This gear links a motor's worm to the output gear in a small pad drive.
- It turns on a fixed 5 mm steel pin. Height 0 is the output gear's lower face; stops of 9 mm diameter round the pin lie at -0.1 and +13.0.
- Output gear: 45 teeth, module 1, 20 degrees, shift -0.35, from height 0 to 7.5, at 28.5 centres.
- Worm: one start, right hand, normal module 0.7, pitch radius 3.5, lead angle 5.7 degrees. Its axis crosses at height 11.5, 20.4 from the pin's axis.
- Peak output torque 1.7 N m; this gear turns at up to 262 rpm, both ways.
- Room: radius 18.6 round the pin, up to height 15.
- Greased for life. Yearly need: 100,000.

The centres settle the teeth: 12 for the pinion, 48 for the worm wheel. Twelve teeth would be undercut, so the pinion gets a shift of +0.35. It carries 76 N at the peak, about 30 MPa at the root, and the worm pushes the wheel with about 28 N. Acetal takes both and slides well on brass and steel.

Both gears are one moulding, so no joint passes the torque. The pinion is moulded to size. The worm wheel is hobbed afterwards on the moulded bore, which keeps it true to the pin. Its teeth are a plain helix at the worm's lead angle, with no hollow throat, so 0.3 of end play doesn't disturb the mesh.

The wheel is 6.5 high and hollowed from above to a 2.2 web. That evens the wall and lets the upper stop reach down to a 9 mm hub. The bore has 0.2 of clearance on the pin.

The part in CadQuery (millimetres):

```python
"""Cluster gear. The worm wheel's teeth wind to the right at the worm's lead angle; one of them points at the worm's axis."""

import math
import cadquery as cq

PAD_X = 69
DRAFT = 0.7
MODULE, GEAR_TEETH, PINION_TEETH, SHIFT = 1, 45, 12, 0.35
WORM_MODULE, WORM_TEETH, WORM_R, WORM_BACKLASH = 0.7, 48, 3.5, 0.08  # one start, right hand; the normal module
LEAD_ANGLE = math.degrees(math.asin(WORM_MODULE / (2 * WORM_R)))  # 5.7 degrees, which is also the wheel's helix
AXIAL_MODULE = WORM_MODULE / math.cos(math.radians(LEAD_ANGLE))
MOTOR_Y = 38
MOTOR_Z = 40
CLUSTER_Y = MOTOR_Y - WORM_R - AXIAL_MODULE * WORM_TEETH / 2
CLUSTER = (PAD_X + math.sqrt((MODULE * (GEAR_TEETH + PINION_TEETH) / 2) ** 2 - CLUSTER_Y ** 2), CLUSTER_Y)
MESH_ANGLE = math.degrees(math.atan2(CLUSTER_Y, CLUSTER[0] - PAD_X))
GEAR_Z = 28.5
PINION_H = 8
WORM_WHEEL_H = 6.5
CLUSTER_HUB_H = 12.8
PIN_D = 5
PIN_BOSS_D = 9


def tan(degrees):
    return math.tan(math.radians(degrees))


def polar(r, degrees):
    return r * math.cos(math.radians(degrees)), r * math.sin(math.radians(degrees))


def toothed(module, teeth, shift, backlash, first, z=0):
    """The outline of a 20 degree involute gear with a tooth at the angle first, at height z."""
    pitch = module * teeth / 2
    ground, tip, root = pitch * math.cos(math.radians(20)), pitch + module * (1 + shift), pitch - module * (1.25 - shift)

    def involute(r):
        a = math.acos(min(1, ground / r))
        return math.tan(a) - a

    def half(r):
        return math.degrees((module * (math.pi / 2 + 2 * shift * tan(20)) - backlash) / (2 * pitch) + involute(pitch) - involute(r))

    start = max(ground, root)
    middle = (start + tip) / 2
    valley = root if start > root + 0.05 else root - 0.05
    outline = cq.Workplane("XY", origin=(0, 0, z)).moveTo(*polar(start, first - half(start)))
    for k in range(teeth):
        a, b = first + 360 * k / teeth, first + 360 * (k + 1) / teeth
        outline = (
            outline.threePointArc(polar(middle, a - half(middle)), polar(tip, a - half(tip)))
            .lineTo(*polar(tip, a + half(tip)))
            .threePointArc(polar(middle, a + half(middle)), polar(start, a + half(start)))
            .threePointArc(polar(valley, (a + b) / 2), polar(start, b - half(start)))
        )
    return outline.close()


WORM_WHEEL_R = AXIAL_MODULE * WORM_TEETH / 2
WORM_WHEEL_TWIST = math.degrees(tan(LEAD_ANGLE) / WORM_WHEEL_R)  # for each mm of the face

top, pitch_r, twist = PINION_H + WORM_WHEEL_H, WORM_WHEEL_R, WORM_WHEEL_TWIST

pinion = toothed(MODULE, PINION_TEETH, SHIFT, 0.1, MESH_ANGLE + 180 + 180 / PINION_TEETH).extrude(PINION_H)
wheel = toothed(
    AXIAL_MODULE, WORM_TEETH, 0, WORM_BACKLASH, 90 - twist * (MOTOR_Z - GEAR_Z - PINION_H), PINION_H
).twistExtrude(WORM_WHEEL_H, twist * WORM_WHEEL_H)

# The bore with its lead-in, and the drafted recess around the hub
floor = PINION_H + 2.2
bore_r, boss_r, rim_r = (PIN_D + 0.2) / 2, PIN_BOSS_D / 2, pitch_r - 3
hollow = (
    cq.Workplane("XZ")
    .polyline([
        (0, 0),
        (bore_r + 0.4, 0),
        (bore_r, 0.4),
        (bore_r, CLUSTER_HUB_H),
        (boss_r, CLUSTER_HUB_H),
        (boss_r + (CLUSTER_HUB_H - floor) * tan(DRAFT), floor),
        (rim_r, floor),
        (rim_r + (top - floor) * tan(DRAFT), top),
        (0, top),
    ])
    .close()
    .revolve(360, (0, 0), (0, 1))
)

result = pinion.union(wheel).cut(hollow)
```
